Carries the torque of a geared motor out through the hull of a water-running robot, to the crank of one leg. It turns at 720 rpm, wet at its outer end. Twenty a year.

Axial places in mm, outward from the ball bearing's inner face:
- -11.9 to -9.6: greased plain bearing in a nylon plate, bore 2.0.
- -9.3 to -5.3: two other gear wheels turn beside the shaft, their teeth 1.32 from its axis.
- -4.8 to -1.4: aluminium gear wheel, bore 3.0, which must not slip. Its teeth push 40 N across the shaft.
- -1.2 to -0.2: ring magnet, bore 4, which turns with the shaft.
- 0 to 2.5: ball bearing 3 × 6 × 2.5. The plate's shoulder stops it outward; the shaft must not move outward through it.
- 2.5 to 3.8: O-ring 3 × 1, running on the shaft.
- 5.5 to 18.4: crank hub, bore 3.0, with a 1 mm cross pin at 14.9.
- Load: 9 N across the shaft at 25.9, and 0.18 N m, once a turn.

The load hangs 25 mm outside the ball bearing, in water, so I want a metal that neither rusts nor adds much mass. Titanium grade 2 does neither, and the whole shaft is turned from bar.

A 3.96 mm collar does three jobs: it stops the gear wheel on one side and the ball bearing on the other, and it centres the magnet. The wheel goes on from the inner end, over a slimmer neck, onto a knurl 3.1 across that bites into its 3.0 bore.

The bearing's seat is 3.005, a light press. Beyond it the shaft drops to 2.98, so that seal and crank slide on. The crank is held by glue and the cross pin, in a 1.05 hole.

The 2.26 mm neck is the weakest place, and it can hardly grow: the two wheels beside it clear it by 0.19 mm. The 9 N and the gear's push together bend it to about 165 MPa; the metal yields near 275, and its life under this reversing load is to be tested. The inner journal is 1.96, for a running fit.

The model, in CadQuery:

```python
"""Crank shaft. Its collar stops the output wheel and the bearing, and carries the ring magnet.
z runs outward, and the ball bearing's inner face lies at z = 24.6."""

import cadquery as cq

BOND = 0.02
PLAY = 0.04
SLIP = 0.05
FLOAT = 0.1
KNURL_PRESS = 0.1
LEAD_IN = 0.3
SMALL_LEAD_IN = 0.15
LINK_T = 3
SHAFT_D = 3
CRANK_WEB_IN = 38
CRANK_HUB_OUT = 43
CROSS_PIN_D = 1
CROSS_PIN_OUT = CRANK_WEB_IN + LINK_T / 2
MOUNT_OUT = 15
PLATE_IN = 24.6
WHEEL_W, OUTPUT_W, WHEEL_GAP = 1.8, 3.4, 0.4
FIRST_WHEEL_IN = MOUNT_OUT + 0.3
SECOND_WHEEL_IN = FIRST_WHEEL_IN + WHEEL_W + WHEEL_GAP
OUTPUT_IN = SECOND_WHEEL_IN + WHEEL_W + WHEEL_GAP + FLOAT
JOURNAL_D = 2
JOURNAL_L = 2.2
WHEEL_BORE = 2.3
BEARING_W = 2.5
SEAT_GRIP = 0.005
MAGNET_BORE = 4


def turned(corners):
    """A shaft from its corners, each a diameter and a z."""
    profile = [(0, corners[0][1]), *[(d / 2, z) for d, z in corners], (0, corners[-1][1])]
    return cq.Workplane("XZ").polyline(profile).close().revolve(360, (0, 0, 0), (0, 1, 0))


def stub(d, shoulder, way):
    """The corners of a journal or spigot, from its tip to its shoulder."""
    tip = shoulder + way * JOURNAL_L
    return [(d - 2 * SMALL_LEAD_IN, tip), (d, tip - way * SMALL_LEAD_IN), (d, shoulder)]


def knurled_seat(bore, start, length):
    """The corners of a wheel's seat: a short lead-in, a little under the bore at its start, then the knurl."""
    return [(bore - PLAY, start), (bore + KNURL_PRESS, start + SMALL_LEAD_IN), (bore + KNURL_PRESS, start + length)]


NECK_D = WHEEL_BORE - PLAY
INNER_END = [*stub(JOURNAL_D - PLAY, MOUNT_OUT + FLOAT, -1), (NECK_D, MOUNT_OUT + FLOAT)]
COLLAR_D, COLLAR_IN = MAGNET_BORE - PLAY, OUTPUT_IN + OUTPUT_W
CRANK_SHAFT = [*INNER_END, (NECK_D, OUTPUT_IN - LEAD_IN), *knurled_seat(SHAFT_D, OUTPUT_IN, OUTPUT_W), (COLLAR_D, COLLAR_IN), (COLLAR_D, PLATE_IN),
               (SHAFT_D + SEAT_GRIP, PLATE_IN), (SHAFT_D + SEAT_GRIP, PLATE_IN + BEARING_W - LEAD_IN), (SHAFT_D - BOND, PLATE_IN + BEARING_W),
               (SHAFT_D - BOND, CRANK_HUB_OUT - LEAD_IN), (SHAFT_D - BOND - 2 * LEAD_IN, CRANK_HUB_OUT)]

cross_hole = cq.Workplane("XZ").center(0, CROSS_PIN_OUT).circle((CROSS_PIN_D + SLIP) / 2).extrude(SHAFT_D, both=True)

result = turned(CRANK_SHAFT).cut(cross_hole)
```
